Turning this screw sets the swing friction of a prosthetic knee: it squeezes a stack of disc springs against a brake shoe. Distances run along its axis from a shoulder in the hole.

- Inward of the shoulder is a guide, 8.2 mm across, and the shoe's back lies 6.0 mm in.
- The discs are 8 mm outside. The stack is 5.6 mm long when slack and must never be pressed below 4.4 mm, where it gives 357 N.
- Outward, the hole is 9 mm across to 1.6 mm, then threaded M10 × 1 to 7.5 mm.
- No disc may leave the guide or catch on the shoulder at any setting, slack included.
- The prosthetist sets it from below with a hexagon key.
- The screw is exposed to sweat and rain.

The limit on the springs is built into the screw's own length. With the stack at 4.4 mm and the shoe 6.0 mm in, a tip 1.6 mm long brings the screw down on the shoulder exactly at 357 N, so nobody can overtighten the brake.

The tip is 8 mm across, like the discs, and follows them into the guide. Backed out by 1.2 mm to the slack stack, it is still 0.4 mm inside, so no disc can slip out over the shoulder. A 0.2 mm chamfer leads it in.

Behind the tip an 8.8 mm nose passes the 9 mm core of the thread and lands on the shoulder. The M10 × 1 thread starts 4.2 mm from the end, and its fine pitch gives 1.2 turns over the whole range. Short of the shoulder only friction would hold a bare thread, and the jolts of walking could slacken the brake and work the screw out. So the screw has a nylon locking patch along its 2.6 mm of full thread, which stays inside the threaded hole at every setting. The screw is 8 mm long, with a 4 mm hexagon socket 3 mm deep. It is turned from stainless 303 in one set-up, and the socket is broached.

CAD program (FreeCAD, mm):

```python
"""Friction screw. The nylon locking patch on its thread is not modelled. The tip ends at z = 0 and z points outward; with the screw seated, the shoulder in the hole lies at z = 1.6."""

import math
import FreeCAD as App
import Part
from FreeCAD import Vector

LEAD_IN = 0.3
BRAKE_THREAD = 10
PLUG_TIP_D, PLUG_TIP_L, PLUG_TIP_EDGE = 8, 1.6, 0.2  # the screw's tip follows the discs into their guide, which holds all of them even when slack
PLUG_L, PLUG_NOSE_D, PLUG_NOSE_L, PLUG_AF, PLUG_SOCKET_L = 8, 8.8, 4.2, 4, 3


def turned(profile):
    """A solid of revolution about z from points (radius, z)."""
    points = [Vector(x, 0, z) for x, z in profile]
    face = Part.Face(Part.makePolygon(points + points[:1]))
    return face.revolve(Vector(0, 0, 0), Vector(0, 0, 1), 360)


def drill_point(diameter):
    return diameter / 2 / math.tan(math.radians(59))


def key_socket(af, depth):
    """A hexagon socket down from z = 0, with its pilot hole."""
    pilot = turned([(0, 0), (af / 2, 0), (af / 2, -depth - LEAD_IN), (0, -depth - LEAD_IN - drill_point(af))])
    corner = af / 2 / math.cos(math.radians(30))
    points = [Vector(corner * math.cos(math.radians(60 * i)), corner * math.sin(math.radians(60 * i)), 0) for i in range(6)]
    hexagon = Part.Face(Part.makePolygon(points + points[:1])).extrude(Vector(0, 0, -depth))
    return pilot.fuse(hexagon).removeSplitter()


r, nose, tip, run = BRAKE_THREAD / 2, PLUG_NOSE_D / 2, PLUG_TIP_D / 2, (BRAKE_THREAD - PLUG_NOSE_D) / 2
plug = turned([(0, 0), (tip - PLUG_TIP_EDGE, 0), (tip, PLUG_TIP_EDGE), (tip, PLUG_TIP_L), (nose, PLUG_TIP_L), (nose, PLUG_NOSE_L), (r, PLUG_NOSE_L + run), (r, PLUG_L - run),
               (nose, PLUG_L), (0, PLUG_L)])
plug = plug.cut(key_socket(PLUG_AF, PLUG_SOCKET_L).translated(Vector(0, 0, PLUG_L))).removeSplitter()

result = plug
Part.show(result)
```
